- The part closes the inner end of a bay in a welding table's frame and supports the edge of a 12 mm steel top plate.
- It fits between two parallel frame members, 50 mm high, whose facing sides are 830 mm apart. Its top is level with theirs.
- Datum: the middle between those members. The top plate is held by M8 countersunk screws at ±300 mm, 25 mm in from the bay's edge.
- Nothing supports it from below between its ends.
- Worst load: 1,500 N at the middle, from a person on the plate's edge and part of a fixture.
- The frame is welded and painted, and stands indoors in grinding dust.
- One a table, 100 a year.

The rail is a beam between two side faces, so a piece of S235 box tube sawn square to 830 mm does the job. Its ends butt against the neighbours and are closed by them.

At 50 x 50 x 4 mm its top comes level with the other members. The load gives 1,500 x 0.83 / 4 = 311 N m, or 32 MPa, and about 0.35 mm of sag if the ends are taken as free. The welds make it stiffer.

The two top screws need more thread than a 4 mm wall offers. Each gets an 11 mm hole with a shallow countersink for an M8 rivet nut, whose head then lies flush under the plate. These holes are drilled after welding, so that they match the plate and not the shrunken frame. There are no other features, and either end can go to either side.

CAD program (build123d, mm):

```python
"""Cross rail."""

from collections import namedtuple
from build123d import *

RIVET_NUT = {4: (6, 10.5, 4.5), 5: (7, 12.5, 5.5), 6: (9, 14.5, 6.5), 8: (11, 17, 8)}  # hole, length, thread at its far end
BAY_Y = 415
Tube = namedtuple("Tube", "w h wall r")
RAIL = Tube(50, 50, 4, 6)
TOP_SCREWS_Y = (-300, 300)
WAYS = {"+X": (1, 0, 0), "-X": (-1, 0, 0), "+Y": (0, 1, 0), "-Y": (0, -1, 0), "+Z": (0, 0, 1), "-Z": (0, 0, -1)}
HERE = Location()
CUT = Mode.SUBTRACT


def seat(x, y, z, way="+Z"):
    """A place on a face: its z looks out of the face, and on an upright face its y looks up."""
    across = {"+X": "+Y", "-X": "-Y", "+Y": "-X"}.get(way, "+X")
    return Plane((x, y, z), WAYS[across], WAYS[way]).location


def lift(z):
    return Pos(0, 0, z)


def spots(place, points):
    return [place * Pos(*point) for point in points]


def many(places):
    return places if isinstance(places, list) else [places]


def outline(points, place=HERE):
    """A sketch through corners (u, v), or (u, v, radius) where they are rounded."""
    with BuildSketch(place) as sketch:
        area = sum(a[0] * b[1] - a[1] * b[0] for a, b in zip(points, points[1:] + points[:1]))
        Polygon(*[p[:2] for p in points[:: 1 if area > 0 else -1]], align=None)
        for u, v, radius in (p for p in points if len(p) > 2 and p[2]):
            fillet(sketch.vertices().sort_by_distance((u, v, 0))[0], radius)
    return sketch.sketch


def oblong(u0, u1, v0, v1, radius=0, place=HERE):
    return outline([(u0, v0, radius), (u1, v0, radius), (u1, v1, radius), (u0, v1, radius)], place)


def slab(u0, u1, v0, v1, z0, z1, radius=0, place=HERE, mode=Mode.ADD, taper=0):
    extrude(oblong(u0, u1, v0, v1, radius, place * lift(z0)), z1 - z0, taper=taper, mode=mode)


def plate(size, z0, z1, radius=0, place=HERE, mode=Mode.ADD, taper=0):
    slab(-size[0] / 2, size[0] / 2, -size[1] / 2, size[1] / 2, z0, z1, radius, place, mode, taper)


def chamfered(profile):
    """(radius, z) corners of a turned section, which is given as (diameter, z) or (diameter, z, chamfer)."""
    corners, points = [Vector(p[0] / 2, p[1]) for p in profile], []
    for k, p in enumerate(profile):
        beside = (corners[k - 1], corners[(k + 1) % len(corners)]) if len(p) > 2 else ()
        points += [corners[k] + (other - corners[k]).normalized() * p[2] for other in beside] or [corners[k]]
    return [(p.X, p.Y) for p in points]


def spun(points, places=HERE, mode=Mode.ADD):
    """Revolves (radius, z) or (radius, z, fillet) corners about each place's z."""
    for place in many(places):
        revolve(outline(points, place * Plane.XZ.location), Axis.Z.located(place), mode=mode)


def turned(profile, places=HERE, mode=Mode.ADD):
    spun(chamfered(profile), places, mode)


def nut_hole(places, d, wall):
    """For a countersunk rivet nut."""
    hole = RIVET_NUT[d][0]
    turned([(0, 0), (hole + 2, 0), (hole, -1), (hole, -wall), (0, -wall)], places, CUT)


def box_tube(tube, x0, x1, mitres=(False, False)):
    """Box tube along x; a mitred end is longer on its +y side."""
    end = seat(0, 0, 0, "+X")
    plate((tube.w, tube.h), x0 - tube.w * mitres[0], x1 + tube.w * mitres[1], tube.r, end)
    plate((tube.w - 2 * tube.wall, tube.h - 2 * tube.wall), x0 - tube.w, x1 + tube.w, tube.r - tube.wall, end, CUT)
    for x, way, mitred in zip((x0, x1), (1, -1), mitres):
        if mitred:
            split(bisect_by=Plane((x, 0, 0), z_dir=(way, 1, 0)))


with BuildPart() as rail:
    box_tube(RAIL, -BAY_Y, BAY_Y)
    nut_hole(spots(lift(RAIL.h / 2), [(x, 0) for x in TOP_SCREWS_Y]), 8, RAIL.wall)

result = rail.part
```
